We need a cross member for the inside of a welded diesel tank that is also the frame of a generator set. Take the middle of the tank's floor as datum. The side walls' inner faces are at ±671 mm, with 4 mm bend radii at the floor, and the deck's underside is 272 mm up.

A machine leg 6 mm thick stands on the deck straight above the member, from 225 to 400 mm out on each side. Lifted at twice its weight, the set puts 8.7 kN on each leg, to be carried to the side walls.

The deck goes on last. It has eight slots, 8 x 50 mm, at 150 mm pitch from -525 to +525 mm. Their middles lie 14 mm in front of the member's back face, and the deck is welded through them.

Fuel must level between bays and drain to the last litre, and air must pass directly under the deck. Nothing inside can be reached again. 1,800 a year.

It is a beam, a weld backing and a sieve in one. I cut it from 3 mm S235, which welds to the tank, and leave it bare because it lives in diesel. One fold makes a 40 mm lip along the top, so the deck's slots land on metal.

The piece is 1,341 mm long, 0.5 mm short of each wall. Its lower corners are cut off by 15 mm to clear the floor bends. Notches of 25 mm in the upper corners let air pass right under the deck.

Four 130 mm holes at mid-height level the fuel, and three half-rounds of 40 mm radius at the floor drain it.

Between the two legs the bending moment is 8,700 x (670 - 312) = 3.1 kN m. The weakest section is at the middle half-round, where 232 mm of height is left. Without counting the lip, that gives 3.1e6 / (3 x 232² / 6) = 115 MPa, half of yield.

The part in build123d (millimetres):

```python
"""Tank baffle."""

import math
from build123d import *

BEND_R = {1: 1, 1.2: 3, 1.5: 3, 2: 2, 2.5: 2.5, 3: 3, 4: 4, 5: 5, 6: 7.5, 8: 10}  # inner radius by gauge
FLOOR = 100
SILL = 380
FIT_UP = 0.5
TANK_T = 4
TANK_Y = 675
DECK = SILL
BAFFLE_T = 3
BAFFLE_LIP, BAFFLE_CLIP, BAFFLE_VENT = 40, 15, 25
BAFFLE_WAY_D = 130
BAFFLE_WAY_Y = (-540, -110, 110, 540)
BAFFLE_DRAIN_D = 80
BAFFLE_DRAIN_Y = (-450, 0, 450)
ADD = Mode.ADD
CUT = Mode.SUBTRACT


def pm(half, middle=0):
    return middle - half, middle + half


def rect(us, vs, r=0):
    return [(us[0], vs[0], r), (us[1], vs[0], r), (us[1], vs[1], r), (us[0], vs[1], r)]


def disc(centre, d):
    return [(*centre, d / 2)]


def spot(axis, u, v, w):
    return Vector({"X": (w, u, v), "Y": (u, w, v), "Z": (u, v, w)}[axis])


def rounded_line(points, radii, closed):
    """Straight lines through points, with an arc at each corner that has a radius."""
    turns = []
    for k, (p, r) in enumerate(zip(points, radii)):
        if r:
            back, on = (points[k - 1] - p).normalized(), (points[(k + 1) % len(points)] - p).normalized()
            half = math.acos(back.dot(on)) / 2
            turns.append((p + back * (r / math.tan(half)), p + (back + on).normalized() * (r / math.sin(half) - r), p + on * (r / math.tan(half))))
        else:
            turns.append((p,))
    edges = []
    for k, turn in enumerate(turns):
        if len(turn) == 3:
            edges.append(Edge.make_three_point_arc(*turn))
        following = turns[(k + 1) % len(turns)][0]
        if (closed or k + 1 < len(turns)) and (following - turn[-1]).length > 1e-5:
            edges.append(Edge.make_line(turn[-1], following))
    return Wire(edges)


def outline(axis, corners, w):
    if len(corners) == 1:
        return Wire.make_circle(corners[0][2], Plane(spot(axis, *corners[0][:2], w), z_dir=spot(axis, 0, 0, 1)))
    points, radii = [spot(axis, *c[:2], w) for c in corners], [c[2] if len(c) > 2 else 0 for c in corners]
    return rounded_line(points, radii, True) if any(radii) else Wire.make_polygon(points)


def prism(axis, corners, span, mode=ADD, holes=()):
    """Extrudes an outline, with its holes, over a span of the axis."""
    sketch = Face(outline(axis, corners, span[0]), [outline(axis, h, span[0]) for h in holes])
    add(extrude(sketch, span[1] - span[0], spot(axis, 0, 0, 1), clean=False, mode=Mode.PRIVATE), mode=mode)


def prisms(axis, outlines, span, mode=ADD):
    add([Solid.extrude(Face(outline(axis, c, span[0])), spot(axis, 0, 0, span[1] - span[0])) for c in outlines], mode=mode)


def folded(axis, path, t, span, radius=None):
    """Sheet bent along a path on one of its faces: the metal lies inside the first bend, or outside it if t is negative."""
    points = [Vector(p) for p in path]
    ways = [(b - a).normalized() for a, b in zip(points, points[1:])]
    left = t if ways[0].cross(ways[1]).Z > 0 else -t
    normals = [Vector(-w.Y, w.X) for w in ways]
    inner, face, back = radius or BEND_R[abs(t)], [], []
    for k, p in enumerate(points):
        a, b = normals[max(k - 1, 0)], normals[min(k, len(ways) - 1)]
        q, turn = p + (a + b) * (left / (1 + a.dot(b))), a.cross(b).Z * left
        radii = (0, 0) if abs(turn) < 1e-9 else (inner + abs(t), inner) if turn > 0 else (inner, inner + abs(t))
        face.append((p.X, p.Y, radii[0]))
        back.append((q.X, q.Y, radii[1]))
    prism(axis, face + back[::-1], span)


SIGNS = (-1, 1)
top = DECK
way = BAFFLE_WAY_D

high, half = top - FLOOR - 2 * TANK_T, TANK_Y - TANK_T - FIT_UP
with BuildPart() as baffle:
    folded("Y", [(0, 0), (0, high), (BAFFLE_LIP, high)], BAFFLE_T, pm(half))
    prisms("X", [[(q * half, 0), (q * half, BAFFLE_CLIP), (q * (half - BAFFLE_CLIP), 0)] for q in SIGNS], (0, BAFFLE_T), CUT)  # clear of the pan's bends
    prisms("X", [rect(pm(BAFFLE_VENT, y), (high - BAFFLE_VENT, high)) for y in pm(half)], (0, BAFFLE_LIP), CUT)  # air passes right under the deck
    prisms("X", [disc((y, high / 2), way) for y in BAFFLE_WAY_Y] + [disc((y, 0), BAFFLE_DRAIN_D) for y in BAFFLE_DRAIN_Y], (0, BAFFLE_T), CUT)

result = baffle.part
```
